Between a cabinet wall and the flange of a filter fan unit, a seal must keep out dust and splashes, and its push must keep the unit's snap clips loaded. The flange offers a flat bed, 142 mm square. Once latched, the wall lies 1.9 to 2.4 mm from that bed, and the clips should carry no more than about 20 N in all. Measured from the centre, the wall's cut-out ends at 62 mm, and clip windows in the flange reach out to 65.3 mm on the left and right. Four round seats of 6 mm diameter stand on a 133.5 mm square; they may be drilled for screws, so their holes must stay outside the seal. The unit stays in place for years in air up to 50 °C. We need 60,000 a year.

The gap varies by 0.5 mm and the force is small, so the seal has to be thick and soft. Polyurethane foam, 3.5 mm high, is squeezed 31 to 46%. Over roughly 3,050 mm² of band, 20 N is only 6.6 kPa, which rules out solid rubber.

The foam rises in a shut mould, parted at the flat face that is bonded to the flange. The band runs from 130.6 to 142 mm square, 5.7 mm wide, and so starts where the clip windows end. At the corners it cuts inside the screw seats, with round bites that clear them by 0.1 mm. About 5 mm of band is left there. The upper edges are rounded by 2 mm, so the wall first meets a narrow crown and the force builds up gently.

The model, in build123d:

```python
"""Gasket."""

from build123d import *

SEAT_PITCH = 133.5
SEAT_D = 6
GASKET_OUT, GASKET_IN, GASKET_H = 142, 130.6, 3.5  # squeezed 31 to 46% when latched

with BuildSketch() as inside:
    Rectangle(GASKET_IN, GASKET_IN)
    chamfer(inside.vertices(), 9)
    fillet(inside.vertices(), 4)
with BuildPart() as gasket:
    with BuildSketch() as band:
        Rectangle(GASKET_OUT, GASKET_OUT)
        chamfer(band.vertices(), 9.5)
        with GridLocations(SEAT_PITCH, SEAT_PITCH, 2, 2):
            Circle(SEAT_D / 2 + 0.1, mode=Mode.SUBTRACT)
        fillet(band.vertices(), 2.5)
        add(inside, mode=Mode.SUBTRACT)
    extrude(amount=GASKET_H)
    fillet(gasket.edges().group_by(Axis.Z)[-1], 2)

result = gasket.part
```
